On a robot's outer arm, a ball screw nut must stand above the deck, in line with a spline nut below within 0.02 mm. Design its support. Datum: shaft axis and deck; the arm's elbow lies to the rear.
- Screw nut: body 72 mm, reaching down to 44 above the deck; flange 92 across, underside at 70; six M5 on 81.
- Its pulley and belt, 70 across, turn between 5 and 43 above the deck. The belt leaves to the rear.
- A lower pulley, 60 across, reaches 4 above the deck with its screw heads.
- Deck: M5 threads 24 and 48 behind the axis, ±45 across; 5 mm dowels 8 behind, ±46.
- A cover stands round the front at radius 52.5.

A press at the tool pushes the nut up with 510 N. The screws must be reachable with the nut in place. Dry indoor use; 500 a year.

Alignment decides how this is made: the nut's seat and both dowel holes are cut in one set-up, in a block of 6061 milled to shape. The deck's dowels then place the seat over the lower nut, but with 0.03 mm of play. So the shaft is run through its stroke before the screws are tightened; the 0.02 mm is to be tested.

The block is 70 mm high, round in front and square behind. A tunnel 76 wide and 47 high, open to the rear, lets the belt out and leaves 3 mm beside the pulley. Side walls of 13.5 mm remain, and 23 mm of height above the tunnel holds the nut.

The four deck screws are sunk deep, with 30 mm of metal under their heads. Their holes pass just outside the nut's flange, so a key reaches them. All stand behind the axis, so the press prises the block up about its rear edge: the front pair takes 510 x 56 / 68 = 420 N each, little for an M5.

The model, in CadQuery:

```python
"""Nut housing. Holds the screw nut over the spline nut; the lift belt runs out through its tunnel"""

import math
import cadquery as cq

STROKE, OVERTRAVEL = 300, 3
PITCH = {3: 0.5, 4: 0.7, 5: 0.8, 6: 1}
CLEAR = {3: 3.4, 4: 4.5, 5: 5.5, 6: 6.6}
COUNTERBORE = {4: 7.6, 5: 9.5}
LEAD_IN = 0.5
DOWEL_D = 5
DOWEL_L = 16
DOWEL_PLAY = 0.03


def circle_of(d, count, start=0):
    """Places evenly spaced on a circle."""
    return [polar(d / 2, start + 360 * k / count) for k in range(count)]


def polar(r, angle):
    return r * math.cos(math.radians(angle)), r * math.sin(math.radians(angle))


def grid(xs, y):
    """Places in pairs, to both sides of the x axis."""
    return [(x, side * y) for x in xs for side in (1, -1)]


FRAME_Z = 258
DECK = 47
DECK_Z = FRAME_Z + DECK
QUILL_Z = 92
QUILL_L = 544
TOOL_END = 58
COLLAR_T = 10
BUFFER_T = 5
BUFFER_SEAT_T = 5
NOSE_Z = 238
STROKE_UP = NOSE_Z - BUFFER_T - OVERTRAVEL - (QUILL_Z + TOOL_END + COLLAR_T)
SCREW_NUT = dict(length=65, body=72, ring=(32, 66), flange_d=92, flange=(58, 66), pcd=81, m=5, race=52, head_pcd=38)
BUFFER_SEAT_Z = QUILL_Z + QUILL_L - COLLAR_T - (STROKE - STROKE_UP) - OVERTRAVEL - BUFFER_T - BUFFER_SEAT_T
SCREW_NUT_Z = BUFFER_SEAT_Z - SCREW_NUT["flange"][1]
HOUSING_H = SCREW_NUT_Z + SCREW_NUT["flange"][0] - DECK_Z
HOUSING_R, HOUSING_CENTRE, HOUSING_REAR, HOUSING_CORNER = 51.5, -3, -56, 3
TUNNEL_R, TUNNEL_H, HOUSING_GRIP = 38, 47, 30
HOUSING_SCREWS, HOUSING_DOWELS = grid((-48, -24), 45), grid((-8,), 46)  # a key passes the nut's flange


def nut_holes(nut):
    return circle_of(nut["pcd"], 6, 30)


def tongue(square_end, centre, r, height):
    """A block about the x axis, square at its rear end and round about centre at the other."""
    return (
        cq.Workplane("XY")
        .moveTo(centre, r)
        .lineTo(square_end, r)
        .lineTo(square_end, -r)
        .lineTo(centre, -r)
        .threePointArc((centre + r, 0), (centre, r))
        .close()
        .extrude(height)
    )


FLANGE_THREAD = 9.5

housing = (
    tongue(HOUSING_REAR, HOUSING_CENTRE, HOUSING_R, HOUSING_H)
    .edges("|Z")
    .edges("<X")
    .fillet(HOUSING_CORNER)
    .cut(tongue(2 * HOUSING_REAR, 0, TUNNEL_R, TUNNEL_H))
)

# The nut's seat with its lead-in
housing = (
    housing.faces(">Z")
    .workplane(origin=(0, 0, HOUSING_H))
    .cskHole(SCREW_NUT["body"], SCREW_NUT["body"] + 2 * LEAD_IN, 90)
)

# Blind threads, drilled three pitches deeper
housing = (
    housing.faces(">Z")
    .workplane(origin=(0, 0, HOUSING_H))
    .pushPoints(nut_holes(SCREW_NUT))
    .hole(5, FLANGE_THREAD)
    .faces(">Z")
    .workplane(origin=(0, 0, HOUSING_H))
    .pushPoints(nut_holes(SCREW_NUT))
    .hole(5 - PITCH[5], FLANGE_THREAD + 3 * PITCH[5])
)

housing = (
    housing.faces(">Z")
    .workplane(origin=(0, 0, HOUSING_H))
    .pushPoints(HOUSING_SCREWS)
    .cboreHole(CLEAR[5], COUNTERBORE[5], HOUSING_H - HOUSING_GRIP)
)

housing = (
    housing.faces("<Z")
    .workplane(origin=(0, 0, 0))
    .pushPoints(HOUSING_DOWELS)
    .hole(DOWEL_D + DOWEL_PLAY, DOWEL_L / 2 + 1)
)

result = housing
```
